Under each of the four legs of a toy workbench sits a foot that keeps the wood off a damp or freshly mopped floor. The leg is 30 mm square with 2 mm corner radii, and its shoulder is 35 mm above the floor. Below the shoulder a central tenon, 25 mm square with sharp corners, reaches down 32 mm. The foot must look like a continuation of the leg, standing out nowhere, and go on without any fitting by hand. A child leaning on the bench can put 200 N on one foot, and the bench gets pushed about on hard floors. 80,000 are needed a year.

At 80,000 a year, a closed cap that needs no fitting is a job for injection moulding, here in ABS. It is a plain cup with no undercut, gated in the middle of the sole.

The rim is 30 mm square, flush with the leg. Walls and sole are 2 mm thick. Outside and inside both taper by 0.5 degrees toward the sole, so the wall stays even and the cup leaves the mould.

The socket is 26 mm square at the mouth and 25.4 mm at the bottom, which leaves the tenon 0.5 to 0.2 mm a side for glue. It is 33 mm deep, 1 mm more than the tenon, so the leg's shoulder lands on the rim. That rim has about 220 mm², and 200 N gives 0.9 MPa.

At its corners the socket is closer. Their 1 mm radius shrinks to 0.7 mm on the way down and leaves the tenon's sharp edges only 0.01 mm at the tip, which centres the foot under the leg. On a tenon 0.2 mm too wide, these edges are crushed by up to 0.13 mm over the last 15 mm, on about 8 mm² in all. At 10 MPa for pine across the grain and a friction of 0.4, that takes some 30 N, so the foot still goes on with a push of the hand.

A 1 mm radius round the sole lets it slide over joints in the floor, and a 0.6 mm radius inside eases the corner between wall and sole.

CAD program (CadQuery, mm):

```python
"""Foot."""

import cadquery as cq

FINE_EDGE = 1
LEG = 30
LEG_R = 2
FOOT_H = 35
FOOT_DRAFT = 0.5
FOOT_WALL = 2


def rounded_square(size, radius):
    return cq.Sketch().rect(size, size).vertices().fillet(radius)


foot = (
    cq.Workplane("XY", origin=(0, 0, FOOT_H))
    .placeSketch(rounded_square(LEG, LEG_R))
    .extrude(-FOOT_H, taper=FOOT_DRAFT)
    .faces("<Z")
    .edges()
    .fillet(FINE_EDGE)
)

cavity = (
    cq.Workplane("XY", origin=(0, 0, FOOT_H))
    .placeSketch(rounded_square(LEG - 2 * FOOT_WALL, FINE_EDGE))
    .extrude(FOOT_WALL - FOOT_H, taper=FOOT_DRAFT)
)

result = (
    foot.cut(cavity)
    .edges(
        cq.selectors.BoxSelector(
            (-LEG, -LEG, FOOT_WALL - 0.1), (LEG, LEG, FOOT_WALL + 0.1)
        )
    )
    .fillet(0.6)
)
```
